Between a small gearmotor and its pinion, a friction clutch must slip at about 0.27 N·m, so that a child's hand can't strip the gears of a robot's neck; this is the clutch's core, and 4,000 are needed a year. From the motor plate's face, the motor's 4 mm shaft, with a flat, reaches z = 10, and its fixing screws' heads reach z = 1.65 within 5.7 mm of the axis. The acetal pinion, 6 mm bore, lies at z = 14.5 to 21.5 and has small gate marks on its lower face at radius 6.2. On top come a 1 mm pressure washer, which must turn with this part, and a disc-spring stack of 6.2 mm bore that gives 145 N when held at 1.5 mm.

Small steps on one axis suit turning from free-cutting steel, which also gives the pinion a smooth face to rub on.

The body is 12 mm in diameter and starts at z = 2.5, above the motor's screw heads. A set screw at z = 6.5 bears on the shaft's flat.

The friction face has a radius of only 5.4 mm, and outside it the body drops by 0.6 mm. The pinion's gate marks therefore hang free.

A 5.92 mm neck guides pinion, washer and springs. It ends at z = 24, exactly 21.5 + 1 + 1.5. An M3 screw pulls its own washer down on that end, so the springs reach 145 N without adjustment. A flat 2.3 mm from the axis keys the pressure washer. Beside the flat, about 19 mm² is left. The springs' 145 N is only 8 MPa there, but the screw squeezes the neck harder: at 1 N·m, with 1 / (0.2 × 0.003) or about 1,700 N, which is 90 MPa. Cold-drawn free-cutting steel yields at about 400 MPa, so the neck holds.

CAD program (FreeCAD, mm):

```python
"""Clutch hub."""

import FreeCAD as App
import Part
from FreeCAD import Vector

GEAR_Z = 15
GEAR_W = 6
PINION_GATE_R = 6.2
HUB_Z, HUB_SCREW_Z, HUB_FLAT, PINION_TOP, PRESSURE_T = 2.5, 6.5, 2.3, GEAR_Z + GEAR_W + 0.5, 1
DISCS = 3
DISC_FITTED = 0.5
HUB_TOP = PINION_TOP + PRESSURE_T + DISCS * DISC_FITTED  # the clutch washer is screwed down on this shoulder


def revolved(outline):
    points = [Vector(r, 0, z) for r, z in outline]
    face = Part.Face(Part.makePolygon(points + points[:1]))
    return face.revolve(Vector(0, 0, 0), Vector(0, 0, 1), 360)


CLUTCH_BORE_END = 11
CLUTCH_FACE_R, CLUTCH_STEP_Z = PINION_GATE_R - 0.8, GEAR_Z - 1.1  # a step round the friction face clears the vestiges of the pinion's gates
CLUTCH_OUTLINE = [(2, HUB_Z), (5.7, HUB_Z), (6, HUB_Z + 0.3), (6, CLUTCH_STEP_Z), (CLUTCH_FACE_R, CLUTCH_STEP_Z), (CLUTCH_FACE_R, GEAR_Z - 0.5), (2.96, GEAR_Z - 0.5),
                  (2.96, HUB_TOP - 0.3), (2.66, HUB_TOP), (1.5, HUB_TOP), (1.5, CLUTCH_BORE_END), (2, CLUTCH_BORE_END)]

hub = revolved(CLUTCH_OUTLINE)
screw = Part.makeCylinder(3 / 2, 7, Vector(0, 0, HUB_SCREW_Z), Vector(-1, 0, 0))
flat = Part.makeBox(4 - HUB_FLAT, 8, HUB_TOP - PINION_TOP + 0.5, Vector(-4, -4, PINION_TOP - 0.5))

result = hub.cut(screw).cut(flat)
Part.show(result)
```
